We need the link between a gear motor's shaft and a track's drive pulley. The pulley runs on its own bearings, so this piece may pass torque only: 5 N m rated, 10 N m peak, in both directions.

Measure from the shaft's free end. The shaft is 10 mm across. Its round-ended key is 3 mm wide and 14 long, starts 2 mm from the end, and its top stands 6.2 mm from the axis. The pulley has a hexagonal bore, 16.3 mm across flats, which covers the shaft from 4 mm beyond its end to 17 mm behind it. A fixed flange begins 18.5 mm behind the end. The pulley is pushed on later, blind, from the free end, so the piece must already be fast on the shaft. Indoor use, 20 a year.

The pulley's bore asks for a hexagon, and 16 mm hexagon bar comes ready-made. I saw off 16 mm, face it, ream it to 10 mm and broach the keyway. The bar leaves 0.15 mm to each flat, so the pulley can float and no side load reaches the gearbox.

The key decides the material. At 10 N m it presses with about 1,790 N on 11 mm of straight flank, 1.2 mm high, which is some 135 MPa in a drive that reverses all day. C45 takes that with room to spare.

I point the keyway at a corner of the hexagon. There 2.8 mm of steel is left over its middle and 1.7 mm at its edges; behind a flat it would be 1.6 mm all across. An M3 set screw through a flat holds the hub along the shaft. The corners are chamfered at the free end, so the pulley finds its way on. Blackening keeps off rust.

The model, in CadQuery:

```python
"""Drive hub. Keyed on the motor's shaft, whose end is z = 0, and held by a set screw."""

import math

import cadquery as cq

LEAD_IN = 0.4
EDGE = 0.3
FLARE = 1
HUB_FLATS = 16
HUB_LONG = 16
HUB_SCREW = 3
MOTOR_SHAFT = 10
KEY_W = 3
KEYWAY_TOP = 6.4

hexagon = cq.Workplane("XY").polygon(6, HUB_FLATS / math.cos(math.pi / 6)).extrude(HUB_LONG)
keyway = cq.Workplane("XY").box(KEYWAY_TOP, KEY_W, HUB_LONG, centered=(False, True, False))
screw = (
    cq.Workplane("XZ", origin=(0, HUB_FLATS / 2, HUB_LONG / 2))
    .circle(HUB_SCREW / 2)
    .extrude(HUB_FLATS / 2)
)

hub = (
    cq.Workplane("XY")
    .circle(HUB_FLATS / 2 + 2 * FLARE)
    .extrude(HUB_LONG)
    .faces("<Z")
    .edges()
    .chamfer(2 * FLARE + EDGE)
    .intersect(hexagon)
    .faces(">Z")
    .workplane(origin=(0, 0, HUB_LONG))
    .hole(MOTOR_SHAFT)
    .faces("<Z or >Z")
    .edges(cq.selectors.RadiusNthSelector(0))
    .chamfer(LEAD_IN)
    .cut(keyway)
    .cut(screw)
)

result = hub
```
